Design the plate that carries a small two-wheel robot and all its wiring; 20,000 a year, indoors. Datum: axle centre, x across, y rearward, in mm.

- Wheels: radius 34, inner rim faces at x ±38.8, axle 11.2 above the plate's top.
- Pen up to 9 across at (0, 0).
- Drive mounts: 1.7 screws from below at x ±7.8 and ±32.2, y 11.25 and 17.25. Each mount bends the plate with up to 0.65 N m, over a 16 length.
- Motor boards: tenons 3 x 1.6 with 0.5 root radii, at x ±11.7, y 44.3 and 50.3.
- Battery holders: 4 mm pegs at (±20.3, 7.2); tails 1 x 0.4 at x ±20.3, y -45.3 and 60.3.
- Servo pins: three at 2.54 along y, centred at (±37.3, 40.3).
- Sonar: four pins at 2.54, y -29.8.
- Switch pegs: 0.75, at (±3.4, 59).
- Nut spigot: 4.2, at (0, 50.5).

Stay within 125 x 100.

The plate has to be both frame and wiring, so it is a circuit board: 1.6 mm FR4, etched, routed and reflowed. At a drive mount, 650 N mm on 16 mm of board less two 2 mm holes gives 650 / (12 x 1.6² / 6) = 127 MPa, which FR4 bears.

The outline is 111 mm long and 80 mm wide, to carry the servo pins at 37.3 mm. Beside the wheels it narrows to 68.6 mm, leaving 4.5 mm to each rim. The notch runs from y -35 to 35.5; the tyre reaches about 32 mm at that height.

The pen gets a 10 mm hole. The pegs get 4.2 mm, so a knocked holder can shift only 0.1 mm, which spares the tails soldered in their 1.4 mm holes. The motor boards' slots are 5 x 1.9 mm: long enough to swallow the tenons' root radii, so those boards seat flat. The front edge is bowed.

CAD program (build123d, mm):

```python
"""Chassis board. x and y run from the axle centre; z is up from the board's underside, 12.8 below the axle."""

from build123d import *

pcb = 1.6
pin_pitch = 2.54
box_x = 20
motor_w = 15
link_from = 41.3
link_l = 12
tenon_w = 3
tenon_pitch = 6
router_r = 0.5
slot_play = 0.3
saddle_y = 14.25
saddle_screw_x, saddle_screw_pitch = 12.2, 6
saddle_screw_hole = 2
chassis_front, chassis_l, chassis_w = -48.6, 111, 80
chassis_rear = chassis_front + chassis_l
waist_w, waist_from, waist_to = 68.6, -35, 35.5
wing_side_y, wing_tip = -39, (37, -45.5)
wing_r, rear_r, notch_r = 4, 6, 1
pen_d = 10
accessory_y = 50.5
accessory_hole = 4.3
servo_x, servo_y = 37.3, 40.3
header_hole = 1
holder_x, holder_y = 20.3, 7.2
holder_l = 110.4
holder_peg_hole = 4.2
end_wall = 1.9
contact_t = 0.4
contact_hole = 1.4
spring_wire = 0.6
holder_end = holder_l / 2 - end_wall
seats = {"plus": holder_end - spring_wire, "minus": holder_end}
sonar_pin_y = -29.8
switch_y = 59
switch_peg_span = 6.8
switch_peg_hole = 0.9


def both_sides(half):
    """An outline that is symmetric about its second axis, from its right half."""
    return half + [(-x, y) for x, y in reversed(half)]


saddle_screws = [(sx * saddle_screw_x, sy * saddle_screw_pitch / 2) for sx in (1, -1) for sy in (1, -1)]
drive_xs = (box_x, -box_x)
link_y = link_from + link_l / 2
link_xs = [s * (box_x - (motor_w + pcb) / 2) for s in (1, -1)]
link_slot = (tenon_w + 4 * router_r, pcb + slot_play)
chassis_screws = [(x + dx, saddle_y + dy) for x in drive_xs for dx, dy in saddle_screws]
contact_pins = [(sx * holder_x, holder_y + sy * (seat - contact_t / 2)) for sx in (1, -1) for sy, seat in zip((-1, 1), seats.values())]
holder_pegs = [(s * holder_x, holder_y) for s in (1, -1)]
switch_pegs = [(s * switch_peg_span / 2, switch_y) for s in (1, -1)]


def row(ways, pitch=pin_pitch):
    return [(k - (ways - 1) / 2) * pitch for k in range(ways)]


def chassis_outline():
    with BuildSketch() as outline:
        with BuildLine():
            side = [wing_tip, (chassis_w / 2, wing_side_y), (chassis_w / 2, waist_from), (waist_w / 2, waist_from),
                    (waist_w / 2, waist_to), (chassis_w / 2, waist_to), (chassis_w / 2, chassis_rear)]
            Polyline(*both_sides(side))
            ThreePointArc((-wing_tip[0], wing_tip[1]), (0, chassis_front), wing_tip)
        make_face()
        for ys, r in (((wing_tip[1], wing_side_y), wing_r), ((waist_from, waist_to), notch_r), ((chassis_rear,), rear_r)):
            fillet([v for v in outline.vertices() if any(abs(v.Y - y) < 0.001 for y in ys)], r)
    return outline.sketch


with BuildPart() as board:
    extrude(chassis_outline(), amount=pcb, dir=(0, 0, 1))
    for d, places in ((pen_d, [(0, 0)]), (accessory_hole, [(0, accessory_y)]), (saddle_screw_hole, chassis_screws), (contact_hole, contact_pins),
                      (holder_peg_hole, holder_pegs), (switch_peg_hole, switch_pegs),
                      (header_hole, [(s * servo_x, servo_y + y) for s in (1, -1) for y in row(3)]), (header_hole, [(x, sonar_pin_y) for x in row(4)])):
        with Locations(*places):
            Hole(d / 2)
    with BuildSketch():
        with Locations(*[(x, link_y + y) for x in link_xs for y in row(2, tenon_pitch)]):
            SlotOverall(*link_slot, rotation=90)
    extrude(amount=pcb, mode=Mode.SUBTRACT)

result = board.part
```
